A drone's 6.2 kg battery is pulled out and carried by a handle that folds flat on its front. Measure up from the case's lower seam, out from its front wall and sideways from the middle. Two 4 mm pins lie across the face, 54 mm up and 9.7 mm out; they are fixed in blocks that end 48.7 mm from the middle, and their outer ends are at 63 mm. The face plate is 2.5 mm thick, with a raised lamp frame, 88 × 26 mm, centred 29 mm up. Folded, the handle stands behind a locking bar whose rear side is 32.5 mm out and whose underside is 7.7 mm up; the bar must also stop the battery's front from lifting. The bar is level, but the front wall leans back by 0.6°, and pins, face plate and handle lean with it. Opened, it should stop a little past square to the face. Allow for 182 N in a snatch, gloved fingers, rain and chemicals. 1,000 a year.

I mould a U in PA6-GF30, which is tough and stiff enough to carry by. It is 126 mm wide with arms of 14 mm, so it passes outside the pin blocks with 0.3 mm to spare and frames the lamp window. The grip stands out as far as the locking bar allows, and a gap of about 80 × 14 mm behind it lets gloved fingertips in to swing it out. The arms curve back from the grip to the pins. The handle is cored from behind to walls of 2.2 mm, which avoids sink marks. In a snatch each pin bears on two such walls: 91 / (4 × 4.4) = 5 MPa. A lip 70 mm wide reaches 7 mm under the bar and so holds the battery's front down. It is drawn 0.8 mm below the bar, since the wall's lean lifts it by 32.5 × sin 0.6° = 0.3 mm, and 0.5 mm is left. Drawn only 0.5 mm below, it would keep 0.2 mm; the parts between lip and bar can vary by more than that, and the bar would then not close. The arms' square ends come against the face plate at 93° and stop the swing.

The part in CadQuery (millimetres):

```python
"""Battery handle, folded. x runs sideways from the middle, y up the case's front wall from the seam, and z out from that wall."""

import math
import cadquery as cq

TROUGH_Z = 330
INSERT_FLANGE = 2
SHEET = 1.52
TRAY_Z = TROUGH_Z + INSERT_FLANGE
BATTERY_WALL = 2.2
FACE_THICK = 2.5
HANDLE, HANDLE_BAR, HANDLE_DRAFT, HANDLE_EDGE, FINGER_GAP = (126, 32.5), 14, 3, 3.2, (84, 14)  # its width, and how far it stands out
HANDLE_FOOT, HANDLE_KNEE, HANDLE_LIP = 1, 15, (70, 2.4, 8)  # the lip lies under the latch bar
HANDLE_PIVOT = (54, 9.7)
HANDLE_PIN = (4, 28)
RUNNER = (2, 2.6)
BATTERY_Z = TRAY_Z + SHEET
LATCH_EAR_TOP = 14


def slope(depth, angle):
    return depth * math.tan(math.radians(angle))


def oblong(size, radius, at):
    sketch = cq.Sketch().rect(*size).vertices().fillet(radius)
    return cq.Workplane("XY", origin=at).placeSketch(sketch)


SEAM_Z = BATTERY_Z + RUNNER[1] + BATTERY_WALL
KNUCKLE_R = HANDLE_PIVOT[1] - FACE_THICK


def handle_body(wall=0):
    """A U that lies on the battery's face; its arms curve back from the grip to the pivots."""
    (width, depth), (y, z) = HANDLE, HANDLE_PIVOT
    front, bar, top = depth - wall, HANDLE_BAR - wall, y + KNUCKLE_R - wall
    outside = oblong((width - 2 * wall, 2 * y), 16 - wall, (0, HANDLE_FOOT + wall + y, FACE_THICK)).extrude(depth, taper=HANDLE_DRAFT)
    inside = oblong((width - 2 * bar, 2 * y), 6 + wall, (0, HANDLE_FOOT + bar + y, FACE_THICK)).extrude(depth, taper=-HANDLE_DRAFT)
    side = (
        cq.Workplane("YZ", origin=(-width, 0, 0))
        .moveTo(top + slope(z, HANDLE_DRAFT), 0)
        .lineTo(-5, 0)
        .lineTo(-5, front)
        .lineTo(HANDLE_KNEE, front)
        .tangentArcPoint((top - slope(KNUCKLE_R, HANDLE_DRAFT), z + KNUCKLE_R - wall), relative=False)
        .close()
        .extrude(2 * width)
    )
    return (
        outside.cut(inside)
        .intersect(side)
        .edges()
        .filter(lambda edge: min(corner.Z for corner in edge.Vertices()) > z)
        .fillet(HANDLE_EDGE - wall)
    )


def handle_moulding():
    """Folded, its cheeks bear on the face, and the latch bar stands before its grip and over its lip; swung out, its square ends stop on the face."""
    (length, gap), (width, thick, reach) = FINGER_GAP, HANDLE_LIP
    y, z = HANDLE_PIVOT
    lip_y = TRAY_Z + LATCH_EAR_TOP - SEAM_Z - thick / 2 - 0.8  # the wall's lean lifts the lip by 0.3, which leaves 0.5 under the bar
    lip = oblong((width, thick), 1, (0, lip_y, HANDLE[1] - 1)).extrude(reach, taper=1)

    low, high = (length / 2, FACE_THICK - 4), (length / 2 - 4, FACE_THICK + gap)
    opening = cq.Sketch().polygon([low, high, (-high[0], high[1]), (-low[0], low[1]), low]).vertices().fillet(3)
    fingers = cq.Workplane("XZ").placeSketch(opening).extrude(-y)

    # the corner outside the knuckle's round
    mid = KNUCKLE_R * math.sqrt(0.5)
    knuckle = (
        cq.Workplane("YZ", origin=(-HANDLE[0], 0, 0))
        .moveTo(y, z - KNUCKLE_R)
        .threePointArc((y + mid, z - mid), (y + KNUCKLE_R, z))
        .lineTo(y + 2 * KNUCKLE_R, z)
        .lineTo(y + 2 * KNUCKLE_R, z - 2 * KNUCKLE_R)
        .lineTo(y, z - 2 * KNUCKLE_R)
        .close()
        .extrude(2 * HANDLE[0])
    )
    return handle_body().union(lip).cut(handle_body(BATTERY_WALL)).cut(fingers).cut(knuckle)


# one bore for the pins, through both arms
pin_bore = (
    cq.Workplane("YZ", origin=(-HANDLE[0] / 2, *HANDLE_PIVOT))
    .circle((HANDLE_PIN[0] + 0.2) / 2)
    .extrude(HANDLE[0])
)

result = handle_moulding().cut(pin_bore)
```
